This door closes the electrical cabinet of a food machine that is hosed daily. Twelve a year.

From the centre of the door's outer face, seen from the front:

- The cabinet front is 1000 wide and 1600 high, and lies 25 mm behind the face.
- Behind the door's skin, a seal frame and its compressed seal take up 23 mm.
- Left edge: two hinge leaves, 30 mm tall, between 555 and 585 mm above and below the centre. They meet the door's side 15 to 23 mm behind the face.
- Units with 22 mm barrels: lamp at (-53, 628), isolator at (-80, 72), lock at (405, 25).
- Fan with a body 176.6 mm square at (-57, -595).
- The seal must be pressed evenly, and nothing else may touch the cabinet front.

Of the 25 mm in front of the cabinet, the seal and its frame leave 2 mm for the skin, so the door is 2 mm 304 sheet. It is laser-cut and folded, which needs no tooling at twelve a year.

A flat sheet this large would bow under the seal's pressure. All four edges are folded back to make a pan 23 mm deep. That depth gives the hinge leaves their full 8 mm of contact and still stops 2 mm short of the cabinet, so only the seal touches.

The corners are notched by 5 mm, which lets the four flanges fold without meeting. The inside bend radius is 2 mm. Lamp, isolator and lock get 22.5 mm holes, and the fan a 177 mm square, all cut in the flat.

The part in build123d (millimetres):

```python
"""Cabinet door. A shallow pan; z = 0 is its face."""

from build123d import *

SHEET = 2
BUTTON_HOLE = 22.5
CAB_X = -1755
CAB_W = 1000
CAB_Z = (345, 1945)
CAB_DOOR = 23
CAB_LOCK, CAB_LAMP, ISOLATOR = (-1350, 1170), (-1808, 1773), (-1835, 1217)
FAN_AT = (-1812, 550)
FAN_CUT = 177


def drill(d, depth, *places):
    """Holes that go down from the places."""
    with Locations(*places):
        Cylinder(d / 2, depth, align=(Align.CENTER, Align.CENTER, Align.MAX), mode=Mode.SUBTRACT)


def folded(line, t=SHEET, r=SHEET, plane=Plane.XY):
    """The section of a sheet that is folded along this middle line, with inside radius r."""
    with BuildSketch(plane, mode=Mode.PRIVATE) as section:
        with BuildLine():
            FilletPolyline(*line, radius=r + t / 2)
        trace(line_width=t)
    return section.sketch


CAB_H = CAB_Z[1] - CAB_Z[0]

mid, knee = -SHEET / 2, 2 * SHEET
with BuildPart() as door:
    for plane, span, length in ((Plane.XZ, CAB_W, CAB_H), (Plane.YZ, CAB_H, CAB_W)):
        edge = (span - SHEET) / 2
        extrude(folded([(-edge, -CAB_DOOR), (-edge, mid), (edge, mid), (edge, -CAB_DOOR)], plane=plane), length / 2 - knee - 1, both=True)
    centred = lambda x, z: (x - CAB_X, z - sum(CAB_Z) / 2, 0)
    drill(BUTTON_HOLE, SHEET, centred(*CAB_LAMP), centred(*ISOLATOR), centred(*CAB_LOCK))
    with Locations(centred(*FAN_AT)):
        Box(FAN_CUT, FAN_CUT, 3 * SHEET, mode=Mode.SUBTRACT)

result = door.part
```
